- Job: end member of a small robot's frame, joining two side beams, two wheel modules, deck and tray.
- Datum: x from mid-length, y from the inner face toward the robot's end, z up from the underside.
- Side beams: at x = ±176.5; M5 screws at y 30, z 15 and 46; Ø3 dowels at y 20, z 2.5.
- Wheel modules: against y = 40, centred on x = ±143; four M6 each, 13 either side, at z 28 and 64, driven from the inner side; Ø6 dowels between each pair.
- Deck: on z = 76; M4 at x ±70 and ±170, y 9 and 31; rail M4 at x ±25, y 6.
- Tray: under z = 0; M4 at x 0 and ±130, y 18.
- End holder: M4 at x ±35, z 32 and 46, on y = 40.
- Cable bushes: Ø24, at x 0 and ±85, z 30.5.
- Load: 554 N upward from each wheel, 40 mm beyond y = 40.
- 200 a year, indoors.

Everything here bolts to a straight bar, and most faces need threads. An extruded 6063-T6 box of 40 × 76 gives those faces in one section. A year's need is about 71 m, a small press run.

The walls differ by task. The outer wall is 5 mm, because the M6 heads clamp on it. The inner wall is 3 mm and has Ø11 holes that let those heads and the key through. Top and bottom are 6 mm, enough for M4 threads and for the Ø3 dowels at the ends.

Two screw ports run the whole length inside the outer wall, so the side beams' M5 screws find 16 mm of thread in each sawn end. The upper port lies at z = 46, where it also gives the end holder's upper screws nearly 8 mm of metal before its own bore.

The wheel's moment is 554 × 40 = 22 Nm. It pulls each lower M6 with only about 220 N.

The model, in build123d:

```python
"""Cross beam."""

from build123d import *

HEIGHT = 158
DECK_T = 3.04  # also its inside bend radius
UNDER = HEIGHT - DECK_T
DECK_SCREW_X, DECK_SCREW_Y = (70, 170), (203, 225)
RAIL_PITCH = 25
RAIL_SCREW_Y = 200
BEAM_H = 76
FLOOR = UNDER - BEAM_H
SIDE_X = 176.5
CROSS_Y, CROSS_W, CROSS_FLANGE, CROSS_BAY_WALL, CROSS_END_WALL = 194, 40, 6, 3, 5
FRAME_END = CROSS_Y + CROSS_W
PORT_Y, PORT_Z, PORT_D, PORT_DEPTH = 224, (94, 125), 8, 16
PORT_WEB = FRAME_END - PORT_Y + PORT_D / 2  # through the end wall and a screw port
FRAME_DOWEL_D, FRAME_DOWEL_L, FRAME_DOWEL_Z = 3, 12, 2.5  # sets each side beam level with the cross beams
CABLE_X = 85
CABLE_Z = 109.5
CABLE_HOLE = 24
TRAY_END_X = (-130, 0, 130)
TRAY_END_Y = 212
TRACK = 286
DOWEL_PLAY = 0.03
MODULE_SCREW_APART, MODULE_SCREW_Z = 26, (107, 143)
MODULE_DOWEL_D = 6
DOWEL_LEAD = 0.4
HOLDER_Z = 99
HOLDER_SCREW_X, HOLDER_SCREW_Z = 35, (12, PORT_Z[1] - HOLDER_Z)
PITCH = {3: 0.5, 4: 0.7, 5: 0.8, 6: 1}
CLEAR = {3: 3.4, 4: 4.5, 5: 5.5, 6: 6.6}
DOWN = (Align.CENTER, Align.CENTER, Align.MAX)
SIDES = (1, -1)
CORNERS = [(1, -1), (-1, -1), (1, 1), (-1, 1)]


def facing(at, out, across=None):
    """A place whose z points along out."""
    return Location(Plane(origin=at, x_dir=across, z_dir=out))


def grid(apart, middle=(0, 0)):
    return [(middle[0] + sx * apart[0] / 2, middle[1] + sy * apart[1] / 2) for sx, sy in CORNERS]


def hole(d, depth):
    Cylinder(d / 2, depth, align=DOWN, mode=Mode.SUBTRACT)


def countersink(d):
    Cone(0, d / 2, d / 2, align=DOWN, mode=Mode.SUBTRACT)


def dowel_hole(d, depth, further=0.5):
    """Blind: reamed as deep as the dowel sits, and drilled a little further."""
    hole(d + DOWEL_PLAY, depth)
    hole(d - 0.2, depth + further)
    countersink(d + 2 * DOWEL_LEAD)


DECK_SCREWS = [(sx * x, sy * y) for sx, sy in CORNERS for x in DECK_SCREW_X for y in DECK_SCREW_Y]
RAIL_SCREWS = grid((2 * RAIL_PITCH, 2 * RAIL_SCREW_Y))
MODULE_SCREWS = [(s * MODULE_SCREW_APART / 2, z) for s in SIDES for z in MODULE_SCREW_Z]
HOLDER_SCREWS = [(s * HOLDER_SCREW_X, z) for z in HOLDER_SCREW_Z for s in SIDES]
FRAME_DOWEL_Y = CROSS_Y + CROSS_W / 2


def cross_beam_section():
    """x from the bay toward the robot's end, y up from the underside."""
    port = PORT_Y - CROSS_Y
    with BuildSketch() as room:
        with Locations((CROSS_BAY_WALL, CROSS_FLANGE)):
            Rectangle(CROSS_W - CROSS_BAY_WALL - CROSS_END_WALL, BEAM_H - 2 * CROSS_FLANGE, align=Align.MIN)
        with Locations(*[(port + PORT_D / 2, z - FLOOR) for z in PORT_Z]):
            SlotCenterToCenter(PORT_D, PORT_D, mode=Mode.SUBTRACT)
        fillet(room.vertices().filter_by(lambda v: abs(v.X - port) > 1), 0.8)
    with BuildSketch() as section:
        RectangleRounded(CROSS_W, BEAM_H, 1, align=Align.MIN)
        add(room.sketch, mode=Mode.SUBTRACT)
        with Locations(*[(port, z - FLOOR) for z in PORT_Z]):
            Circle((5 - PITCH[5]) / 2, mode=Mode.SUBTRACT)
    return section.sketch


CROSS_TOP_HOLES = [(x, y - CROSS_Y) for x, y in DECK_SCREWS + RAIL_SCREWS if y > 0]
CROSS_BOLT_HOLES = [(s * TRACK / 2 + x, z - FLOOR) for s in SIDES for x, z in MODULE_SCREWS]
CROSS_DOWEL_HOLES = [(s * TRACK / 2, z - FLOOR) for s in SIDES for z in MODULE_SCREW_Z]
BOLT_ACCESS_D = 11

section = cross_beam_section()
with BuildPart() as beam:
    with BuildSketch(Plane.YZ):
        add(section)
    extrude(amount=SIDE_X, both=True)
    with Locations(*[facing((s * SIDE_X, PORT_Y - CROSS_Y, z - FLOOR), (s, 0, 0)) for s in SIDES for z in PORT_Z]):
        hole(5, PORT_DEPTH)
    with Locations(*[(x, y, BEAM_H) for x, y in CROSS_TOP_HOLES], *[(x, TRAY_END_Y - CROSS_Y, CROSS_FLANGE) for x in TRAY_END_X]):
        hole(4, CROSS_FLANGE)
    with Locations(*[facing((x, 0, z), (0, -1, 0)) for x, z in CROSS_BOLT_HOLES]):
        hole(BOLT_ACCESS_D, CROSS_BAY_WALL)
        hole(CLEAR[6], CROSS_W)
    with Locations(*[facing((x, CROSS_W, z), (0, 1, 0)) for x, z in CROSS_DOWEL_HOLES]):
        hole(MODULE_DOWEL_D + DOWEL_PLAY, CROSS_END_WALL + 1)
        countersink(MODULE_DOWEL_D + 2 * DOWEL_LEAD)
    with Locations(*[facing((s * SIDE_X, FRAME_DOWEL_Y - CROSS_Y, FRAME_DOWEL_Z), (s, 0, 0)) for s in SIDES]):
        dowel_hole(FRAME_DOWEL_D, FRAME_DOWEL_L / 2)
    with Locations(*[facing((x, 0, CABLE_Z - FLOOR), (0, -1, 0)) for x in (-CABLE_X, 0, CABLE_X)]):
        hole(CABLE_HOLE, CROSS_W)
    with Locations(*[facing((x, CROSS_W, HOLDER_Z + z - FLOOR), (0, 1, 0)) for x, z in HOLDER_SCREWS]):
        hole(4, PORT_WEB + 1)

result = beam.part
```
